On the bumper of a wrapping robot, a thin spring band is screwed to a steel beam at both sides, with a gap of 8 mm between their faces. The gap has to be filled at the screws, which are M6 and stand in two rows 30 mm apart, with two screws 18 mm apart in each row. A rubber safety edge begins 22 mm ahead of the middle of each row, and its cable, 5 mm thick, must get out between the rows. The band is 55 mm high, centred on the rows. There are four such rows in each robot, so 800 a year.

The filler is squeezed by two M6 screws for years, so it is steel; a plastic one would creep and let them loosen. It is cut by laser from 8 mm S235 plate, so the sheet's own thickness fills the gap and no face needs machining.

One piece for each row, instead of one large piece a side, leaves the way for the cable. At 20 mm wide, two rows 30 mm apart leave 10 mm between them for a 5 mm cable. The length is 42 mm, which stops 1 mm short of the safety edge. Two holes of 6.6 mm at 18 mm pitch take the screws. The corners have a 2 mm radius, and the piece is the same either way round. It is powder coated all over, since it has no thread or fit.

The model, in build123d:

```python
"""Hoop packer."""

from build123d import *

UP = (0, 0, 1)
CUT = Mode.SUBTRACT
CLEAR = {3: 3.4, 4: 4.5, 5: 5.5, 6: 6.6, 8: 9, 10: 11, 12: 13.5}  # ISO 273 medium


def about(centre, size):
    return centre - size / 2, centre + size / 2


EDGE_T = 8
HOOP_BOLT_X = (599, 617)
PACKER = (42, 20)


def outline(corners, plane=Plane.XY):
    """A sketch through corners (u, v), or (u, v, radius)."""
    with BuildSketch(plane) as sketch:
        Polygon(*[c[:2] for c in corners], align=None)
        for u, v, radius in (c for c in corners if len(c) == 3):
            fillet(sketch.vertices().sort_by_distance((u, v, 0))[0], radius)
    return sketch.sketch


def oblong(us, vs, radius=0, plane=Plane.XY):
    return outline([(u, v, radius)[:3 if radius else 2] for u, v in ((us[0], vs[0]), (us[1], vs[0]), (us[1], vs[1]), (us[0], vs[1]))], plane)


def pegs(d, spots, way, length, mode=Mode.ADD):
    add([Solid.make_cylinder(d / 2, length, Plane(origin=spot, z_dir=way)) for spot in spots], mode=mode)


def drill(d, spots, way, depth):
    pegs(d, spots, way, depth, CUT)


with BuildPart() as packer:
    extrude(oblong(about(0, PACKER[0]), about(0, PACKER[1]), 2), EDGE_T, UP)
    drill(CLEAR[6], [(x - sum(HOOP_BOLT_X) / 2, 0, 0) for x in HOOP_BOLT_X], UP, EDGE_T)

result = packer.part
```
